The wrist yoke of a 2,000 kg manipulator hangs from a rotary actuator. It has a top plate and a floor plate, and one part must tie the two together round the actuator's axis, which is the datum.

- Clear height between the plates: 135 mm.
- Both plates end in a round of 144.5 mm radius.
- Twelve M20 hexagon bolts on a 170 mm circle hold the top plate from below. Their heads and a socket must pass inside this part, through a 224 mm opening in the floor.
- A cross plate stands 150 mm in front of the axis.
- Tilting moment: about 38 kNm, always toward the front, because the load turns with the yoke.
- Needed each year: 12.

The bolts stand in a ring and the plates end in a round, so a round section suits them, and standard tube needs only two saw cuts. I choose 273 × 12.5 in S355, cut to 135 mm. Even if it carried the whole tilting moment alone, the stress would be 38 kNm / 637 cm³ = 60 MPa.

The 248 mm bore is wider than the floor's 224 mm opening, so it never hinders the socket, and the bolt heads reach a radius of only about 102 mm. Outside, 8 mm of plate remains round the tube for a fillet weld, and 13.5 mm stay free to the cross plate. The cut ends must be square, because they set the distance between the plates.

The part in build123d (millimetres):

```python
"""Yoke drum."""

from functools import cache
from build123d import *

YOKE_TOP_T = 40
YOKE_FLOOR_T = 20
YOKE_DEPTH = 195
YOKE_DRUM = (273, 12.5)


@cache
def ring(d, bore, length):
    with BuildPart() as part:
        with BuildSketch():
            Circle(d / 2)
            if bore:
                Circle(bore / 2, mode=Mode.SUBTRACT)
        extrude(amount=length)
    return part.part


YOKE_GAP = YOKE_DEPTH - YOKE_TOP_T - YOKE_FLOOR_T

result = ring(YOKE_DRUM[0], YOKE_DRUM[0] - 2 * YOKE_DRUM[1], YOKE_GAP)
```
